Where a motor's lead leaves its rear bracket, the cast edge must not cut the jacket, and the opening must be closed against dust. The opening is a notch in a wall about 2 mm thick. Measure from its closed end: it is 6 mm wide there, widens slightly, and is 9.5 mm long, where the stator's face closes it.

The lead is 4.5 mm across and passes straight out through the wall, 3.3 mm from the closed end. Inside, the wall meets the bracket's floor in a 1 mm radius, and parts of a circuit board begin at 5 mm. Outside, the wall drops 0.2 mm from the stator's face to the closed end. A clip lies level over it, held by a screw in the bracket's rear face; it has a recess 0.7 mm deep, 11.7 mm long and 8.2 mm wide over the notch. The motor is warm, and there may be traces of grease. The piece is fitted from the open end before the stator goes on. 3,000 a year.

It has to fill an uneven cast notch and give way to a lead, so it is rubber; NBR because of the grease. It is compression moulded.

The body is 9.5 mm long and 6.8 mm wide, so the notch squeezes it by up to 0.8 mm and closes the gap at the drafted sides. The hole is 4 mm for a 4.5 mm jacket and grips it all round.

A lip outside and a flange inside hold the bushing in the wall. The lip fills the clip's recess in length and width. It is 0.9 mm thick against a depth of 0.7 mm, so the clip squeezes it by 0.2 mm at the stator's face. Toward the closed end the wall drops by as much, and there the clip only keeps the lip in place; the body, which lengthens as the notch squeezes its sides, closes that end. The inner flange is also 0.9 mm thick. It starts 1 mm from the closed end, clear of the floor's radius, and stops at 4.6 mm, short of the board's parts. The hole reaches from 1.3 to 5.3 mm, so it would break out of the end of an unbroken flange and leave a strip only 0.3 mm thick at its start, which could tear as the lead is drawn through. The flange is therefore left off over the jacket's 4.5 mm width; the two lugs that remain, each 1.85 mm wide, reach about 1 mm behind the wall on either side and hold the bushing.

The part in CadQuery (millimetres):

```python
"""Lead bushing. Fills the notch and grips the lead, with a flange inside the wall and a lip outside, under the clip; x runs forward from the notch's floor, z outward."""

import cadquery as cq

FRAME_FLATS = 38
REAR_LENGTH = 13.5
ROOM_FLATS = 17.25
ROOM_FILLET = 1
REAR_ROOM = 9.5
NOTCH_WIDTH = 6
JACKET_D = 4.5
LEAD_GRIP_D = 4  # tighter than the 4.5 mm jacket, to grip it
X_LEAD = 7.3  # where the lead leaves the rear bracket
BUSHING_FLANGE, BUSHING_FLANGE_LENGTH, BUSHING_LIP, BUSHING_SQUEEZE, LIP_RECESS = 0.9, 3.6, 1.1, 0.8, 0.7
BUSHING_FOOT = ROOM_FLATS - 0.45  # from the axis to the flange that lies inside the wall

wall, wide = FRAME_FLATS / 2 - BUSHING_FOOT, NOTCH_WIDTH + 2 * BUSHING_LIP

plug = cq.Workplane("XY", origin=(REAR_ROOM / 2, 0, 0)).box(
    REAR_ROOM, NOTCH_WIDTH + BUSHING_SQUEEZE, wall, centered=(True, True, False)
)
lip = cq.Workplane("XY", origin=(REAR_ROOM / 2, 0, wall + LIP_RECESS - BUSHING_FLANGE)).box(
    REAR_ROOM + 2 * BUSHING_LIP, wide, BUSHING_FLANGE, centered=(True, True, False)
)
# the flange is two lugs, one on each side of the lead
flange = (
    cq.Workplane("XY", origin=(0, 0, -BUSHING_FLANGE))
    .pushPoints([(ROOM_FILLET, side * (wide + JACKET_D) / 4) for side in (1, -1)])
    .box(BUSHING_FLANGE_LENGTH, (wide - JACKET_D) / 2, BUSHING_FLANGE, centered=(False, True, False))
)

result = (
    plug.union(lip)
    .union(flange)
    .faces(">Z")
    .workplane(origin=(X_LEAD - REAR_LENGTH + REAR_ROOM, 0, 0))
    .hole(LEAD_GRIP_D)
)
```
